**Job:** inside a robot's elbow, a greased loop of wires sweeps past the square corners of a motor each time the joint turns. This part keeps the loop off them.

**Motor,** measured from its mounting flange along its axis:
- body 40 x 40 mm, corners cut to a 53 mm circle, ending at 54 mm; from 5.5 mm on, a groove 6.4 mm wide for each mounting screw opens through its corner, so that the body there reaches only 25.3 mm from the axis;
- beyond that, a round brake of 37 mm, over which the part is slid on;
- four M3 mounting screws on a 46 mm circle at the corners, which a key must reach from the brake end with the part in place.

**Fixing point:** one post whose top is at 30 mm, with an M3 thread. Seen from the brake end, it stands at x = 24.9, y = -9.1 from the motor's axis, clear of the loop's sweep.

**Conditions:** the motor runs warm, and the part must not work loose. Every surface the wires meet has to be smooth and rounded.

**Quantity:** 800 a year.

Wires will slide over this part for its whole life, so I choose acetal, injection moulded for its thin walls and rounded corners.

It is a square cap over the last 24 mm of the motor's body, with 1 mm walls and a 1.4 mm top. The corners have 4 mm radii and the top edge 1 mm. A 37.4 mm opening lets it slide over the brake.

A tight fit on the motor wouldn't last, because acetal expands more than steel and would come loose when warm. The skirt therefore only centres the part, with 0.3 mm of play at its mouth. A 7 mm wide ear, 1.5 mm thick, is screwed to the post and does the holding.

The skirt is 24.2 mm deep inside. From the post's top at 30 mm, that puts the underside of the top 0.2 mm beyond the motor's body. Four 3.4 mm holes pass a key to the mounting screws. They break through the top at the very corners the wires slide over, where a sharp rim would scrape the insulation, so each rim has a 0.5 mm radius, and so has the rim of the brake's opening. The holes' rounded rims reach 25.2 mm from the motor's axis, and the 1 mm top edge leaves the top flat out to 25.4 mm there. A 2 mm edge would leave it flat only to 24.4 mm and run into the holes. The walls have 0.5° of draft.

CAD program (CadQuery, mm):

```python
"""Guard over the corners of the elbow's motor. z = 0 is the post's top, 30 mm from the motor's mounting flange, and z runs toward the brake end."""

import math
import cadquery as cq

DRAFT = 1
CLEAR = {2.5: 2.9, 3: 3.4, 4: 4.5, 5: 5.5, 8: 9}

SIDE, PCD, SCREW, BRAKE = 40, 46, 3, 37
GUARD_WALL, GUARD_TOP, GUARD_SKIRT, GUARD_R = 1, 1.4, 24.2, 4  # wall, top, inside depth and corner radius; the stator is the motor's square body
GUARD_PLAY = 0.3
GUARD_EDGE, GUARD_RIM = 1, 0.5  # radii of the top's edge and of the rims of its openings; a larger edge would run into the key holes
STANDOFF_GRIP = 1.5
GUARD_POST_PCD = 53
GUARD_POST_TURN = -20
GUARD_EAR = 7


def guard_outline(grow):
    """The stator's square, cut off where the grooves of its screws open."""
    half, groove = SIDE / 2, SCREW + 0.2
    corner = round(math.hypot(half, half - groove * math.sqrt(2)), 1) + grow
    sketch = cq.Sketch().rect(SIDE + 2 * grow, SIDE + 2 * grow).circle(corner, mode="i")
    if grow >= GUARD_WALL:
        sketch = sketch.vertices().fillet(GUARD_R).reset()
    return sketch


top = GUARD_SKIRT + GUARD_TOP
x = GUARD_POST_PCD / 2 * math.cos(math.radians(GUARD_POST_TURN))
y = GUARD_POST_PCD / 2 * math.sin(math.radians(GUARD_POST_TURN))

# Slid over the brake onto the stator, with its ear outside the loop's sweep
outside = (
    cq.Workplane("XY")
    .placeSketch(guard_outline(GUARD_WALL + GUARD_PLAY))
    .extrude(top, taper=DRAFT / 2)
    .faces(">Z")
    .edges()
    .fillet(GUARD_EDGE)
)
ear = (
    cq.Workplane("XY")
    .center(0.75 * x, y)
    .slot2D(x / 2 + GUARD_EAR, GUARD_EAR)
    .extrude(STANDOFF_GRIP, taper=DRAFT)
)

room = cq.Workplane("XY").placeSketch(guard_outline(GUARD_PLAY)).extrude(GUARD_SKIRT, taper=DRAFT / 2)
ear_hole = cq.Workplane("XY").center(x, y).circle(CLEAR[3] / 2).extrude(STANDOFF_GRIP, taper=DRAFT)
brake_hole = (
    cq.Workplane("XY")
    .workplane(offset=GUARD_SKIRT)
    .circle(BRAKE / 2 + 0.2)
    .extrude(GUARD_TOP, taper=DRAFT)
)

# a key passes these holes to the motor's screws
key_holes = (
    cq.Workplane("XY")
    .polarArray(PCD / 2, 45, 360, 4)
    .circle(CLEAR[3] / 2 + top * math.tan(math.radians(DRAFT)))
    .extrude(top, taper=DRAFT)
)

moulding = outside.union(ear).cut(room).cut(ear_hole).cut(brake_hole).cut(key_holes)

result = (
    moulding.faces(">Z")
    .edges()
    .filter(lambda e: e.IsClosed())
    .fillet(GUARD_RIM)  # the wires slide over them
)
```
